This is the hand lever that pushes a rack card out of its sockets. One sits at each end of the card, facing opposite ways: 5,000 a year.

Datum: the pivot, a 2 mm pin. "Out" is toward the card's end.

- **Panel:** 2.5 mm thick, rear face 3.1 in front of the pivot. Its window is 4.7 wide and runs from 3.0 in to 9.6 out.
- **Bracket:** a slot 4.7 wide, of which a spring washer takes 0.7; closed end of 3.2 radius round the pin.
- **Rail:** level with the panel's rear face, from 7.1 out. Shut, the lever must clear it.
- **Rack screw:** 12.3 out, 2.9 off the lever's mid-plane to either side; 4.5 mm head, 7.9 in front of the panel when undone. Reachable with the lever shut, cleared with it open.
- **Width:** 9.65 mm either side of mid-plane.

The thumb pushes outward with 60 N at most against 90 N at the rail, for at least 4.5 mm of travel. A push on the middle of the shut lever's face must not open it. It must survive 100 N from the thumb. V-0, 0 to 55 °C.

A thumb with 60 N has to beat 90 N, so the grip needs a good deal more arm than the foot. The foot presses 8 to 9.1 mm out, and the thumb acts 16.8 to 19.7 mm in front of the pivot. That takes 43 N before friction. A 33° swing gives 5.1 mm of travel.

Swinging 2.5° further shut draws the foot inside the window, where a flat heel meets the inner end. The face's middle then lies 3.1 mm inboard of the pivot, so a push there holds it shut.

Glass-filled nylon, injection moulded, suits 5,000 a year, and symmetry about the mid-plane lets one mould serve both ends. The web is 4 mm thick. At 100 N the foot takes 100 x 16.8 / 8 = 210 N, which is still to be tested.

The grip is 19 mm wide and hollow from its outer flank, which clears the undone rack screw and avoids a thick lump of plastic. The pivot hole is drilled to 2.1 mm, so no weld line crosses the hub.

The part in build123d (millimetres):

```python
"""Lever. Origin: the pivot, on the mid-plane. Drawn with its face along x, +x toward the card's end and -y toward the hand.

On the card it stands turned about z from this: TILT (21 degrees) counter-clockwise when open, 14.5 clockwise when shut.
"""

from math import radians, tan
from build123d import *

PANEL_T = 2.5
COLLAR_H = 1.5
NECK_L = 5.5
RETAINER_LIP = 0.6
RIM_H = 1.5
UNDONE = NECK_L - RETAINER_LIP  # the thread lies 1.5 to 5.5 behind the panel; undone, its tip stands 0.6 out
TILT, DRAFT = 21, 1
PIVOT_Y = 3.1
SWING, OVERRUN = 33, 2.5  # from open until the foot is level with the panel's rear, and on to the stop
EYE_D = 2.1
REACH = PIVOT_Y + PANEL_T  # pivot to the panel's front
WEB_T, WEB_CHAMFER, WEB_OUT, HUB_R, GATE_FLAT = 4, 0.3, 9.3, 3, 2.6  # the flat on the hub keeps the gate's scar off the base
THROAT, FOOT, FOOT_R = 6, 8, 2  # the rail begins 7.1 out from the pivot; the foot rolls on it from 8 to 9.1 and lifts the card 5.1
GRIP_W, GRIP_X, GRIP_ROOT, ROOT_GAP = 19, 1.6, (1.9, 11), 0.3
FACE_Y, FACE_W, LIP_Y, LIP_GAP, LIP_SPAN = -18.6, 11, -19.9, 13.6, 16.3
OUTER_WAIST, INNER_WAIST = (7.4, -14.3), (-1.7, -12.6)
WALL, CORE_X = 2, 5  # the grip is hollow from its outer flank
RELIEF = RIM_H + COLLAR_H + UNDONE + 0.25  # room there for the undone collar screw


def on_lever(x, y, turned=0):
    """The point of the lever that comes to x, y from the pivot when it is turned so far from open."""
    return Vector(x, y).rotate(Axis.Z, turned - TILT)


def lever_core(length):
    """The hollow of the grip, as far out as length. It widens outward."""
    with BuildPart() as core:
        with BuildSketch():
            rear, skin = on_lever(CORE_X, 0.5 - REACH), FACE_Y + WALL
            floor, relief = Axis(rear, on_lever(0, -1)), Axis(on_lever(0, -REACH - RELIEF), on_lever(1, 0))
            Polygon(rear, floor.intersect(Plane.XZ.offset(-skin - 0.2)), relief.intersect(Plane.XZ.offset(-skin)),
                    relief.intersect(Plane.YZ.offset(length)), (length, rear.Y), align=None)
        extrude(amount=GRIP_W, both=True)
        for side in (-1, 1):
            split(bisect_by=Plane((GRIP_X, 0, side * (GRIP_W / 2 - WALL)), z_dir=(tan(radians(DRAFT)), 0, -side)))
        fillet(core.edges().filter_by_position(Axis.Y, -2 * length, rear.Y - 1).filter_by_position(Axis.X, -length, length - 1), 0.7)
    return core.part


def lever_moulding():
    core, shut = lever_core(LIP_SPAN), SWING + OVERRUN
    with BuildPart() as lever:
        with BuildSketch() as grip:  # when open, the outer corners of its back lie on the panel
            with BuildLine():
                inner = on_lever(GRIP_ROOT[0], -REACH - ROOT_GAP)
                outer = on_lever(GRIP_ROOT[1], (GRIP_W / 2 - WALL) * tan(radians(DRAFT)) - REACH)
                lip = [(FACE_W / 2, FACE_Y), (LIP_GAP / 2, LIP_Y), (LIP_SPAN / 2, LIP_Y)]
                face = [(GRIP_X - LIP_SPAN / 2, FACE_Y + 0.5), *[(GRIP_X - x, y) for x, y in lip[::-1]], *[(GRIP_X + x, y) for x, y in lip]]
                ThreePointArc(inner, INNER_WAIST, face[0])
                Polyline(face)
                ThreePointArc(face[-1], OUTER_WAIST, outer)
                Line(outer, inner)
            make_face()
            fillet(grip.vertices(), 0.4)
        extrude(amount=-GRIP_W / 2, taper=DRAFT)
        mirror(about=Plane.XY)
        add(core, mode=Mode.SUBTRACT)
        with BuildPart() as web:  # hub, heel, foot, and the rib in the grip
            with BuildSketch() as outline:
                with BuildLine():
                    hub = CenterArc((0, 0), HUB_R, 70 - TILT, 110 + shut)
                    foot = CenterArc(on_lever(FOOT, -PIVOT_Y - FOOT_R, SWING), FOOT_R, 90 - TILT, SWING)
                    FilletPolyline(hub @ 0, on_lever(THROAT, -PIVOT_Y, SWING), foot @ 1, radius=1)
                    Polyline(hub @ 1, on_lever(-HUB_R, -2 * REACH, shut), on_lever(CORE_X - 1, FACE_Y + WALL),
                             on_lever(WEB_OUT, -REACH - RELIEF - WALL), on_lever(WEB_OUT, -PIVOT_Y), foot @ 0)
                make_face()
                fillet(outline.vertices().sort_by_distance(foot @ 0)[0], 0.5)
                split(bisect_by=Plane.XZ.offset(-GATE_FLAT))
            extrude(amount=WEB_T / 2, both=True)
            chamfer(web.faces().filter_by(Axis.Z).edges(), WEB_CHAMFER)
    return lever.part


moulding = lever_moulding()
with BuildPart() as lever:
    add(moulding)
    Hole(EYE_D / 2)  # drilled, so that no weld line crosses the hub

result = lever.part
```
